Our robots charge by driving their nose against a dock. Design the contact on the robot's side; three go into each, so 600 a year.

The contacts sit side by side, 30 mm apart, in an insulating nylon block 14 mm thick with 5.5 mm through holes. Take the block's front face as datum. The dock's spring contacts press on the part from the front, and up to 5 mm may stand proud there. Behind the block there is room for 15 mm. The cable arrives there with an M5 ring terminal, 0.8 mm thick, which must be clamped metal on metal, not against the plastic.

Each power contact carries 18 A for several hours. In the worst case one contact takes the robot's whole push of 240 N. The nose rides 48 mm above floors that are mopped daily, and the contact is touched by the dock several times a day.

A headed stud does it all in one piece: the head is the contact, the shank the conductor and the fixing. C360 brass turns fast and conducts well. Nickel, 5 µm thick, keeps the face from tarnishing in the damp.

The head is 14 mm across and 3 mm thick, with a tapered edge. It leaves 16 mm to its neighbour. Under the full push it presses on the nylon with 240 N / 130 mm² = 1.8 MPa.

The shank is M5 and 26 mm long. Behind the 14 mm block that is room for a nut, the ring terminal and a second nut: 14 + 4.7 + 0.8 + 4.7 = 24.2 mm. The first nut holds the stud and the second clamps the terminal, so the joint stays tight if the plastic creeps. At 18 A the thread's 14 mm² carry 1.3 A/mm².

The model, in build123d:

```python
"""Dock contact."""

from build123d import *

def outline(*corners):
    """A polygon; a third number rounds that corner."""
    area = sum(a[0] * b[1] - a[1] * b[0] for a, b in zip(corners, corners[1:] + corners[:1]))
    with BuildSketch() as shape:
        Polygon(*[c[:2] for c in (corners if area > 0 else corners[::-1])], align=None)
        for x, y, r in (c for c in corners if len(c) > 2):
            fillet(shape.vertices().sort_by_distance((x, y, 0))[0], r)
    return shape.sketch.face()


def turned(*corners, mode=Mode.ADD):
    """Revolves radii and heights about z."""
    revolve(Plane.XZ * outline(*corners), Axis.Z, mode=mode)


def contact_profile():
    return [(6, -3), (7, -2), (7, 0), (2.5, 0), (2.5, 25.5), (2, 26)]


with BuildPart() as contact:
    turned((0, -3), *contact_profile(), (0, contact_profile()[-1][1]))

result = contact.part
```
